- Keeps a servo motor's bare steel rear end from shorting the circuit board beneath it.
- Datum: motor axis, z 0 on the board's top face, mm.
- Motor: rear boss 3.6 across, ending at z 0.3. The can behind it starts at z 0.9, 8 long in x and 10 wide in y.
- Two motor tags, 0.7 x 0.2, pass through the board at y ±3.2 and are soldered there after this part is in place.
- Board: 9.5 wide in y.
- Sensor legs enter the board at x 5.25.
- It must stay in place by itself while the board is fitted by hand, and under vibration later.
- Needed: 30,000 a year.

Only 0.3 is free under the boss, so this is a film. Polyester tape 0.1 thick insulates 7.4 V with ease and leaves 0.2 of air. Its own adhesive holds it on the board, with no extra part or step.

The piece is 6.4 x 9.5. It spans the board's full width, so it can be placed by eye against both edges. It reaches 1.4 past the boss on each side in x, and stops 1.9 short of the sensor legs.

A notch 1.8 wide runs in from each long-side edge of the board and ends round a tag, which keeps the film 0.9 from the tag's centre and so away from the solder. Open notches also let the film be laid without threading anything through it. Corners of R1.5 are less likely to lift. A steel-rule die cuts one piece a stroke.

CAD program (CadQuery, mm):

```python
"""Insulating film."""

import cadquery as cq

TAG_Y = 3.2
BOARD_W = 9.5
FILM_T, FILM_L, FILM_R, FILM_NOTCH_W = 0.1, 6.4, 1.5, 1.8

notches = (
    cq.Workplane("XY")
    .pushPoints([(0, -BOARD_W / 2), (0, BOARD_W / 2)])
    .slot2D(BOARD_W - 2 * TAG_Y + FILM_NOTCH_W, FILM_NOTCH_W, 90)
    .extrude(FILM_T)
)

film = (
    cq.Workplane("XY")
    .box(FILM_L, BOARD_W, FILM_T, centered=(True, True, False))
    .edges("|Z")
    .fillet(FILM_R)
    .cut(notches)
)

result = film
```
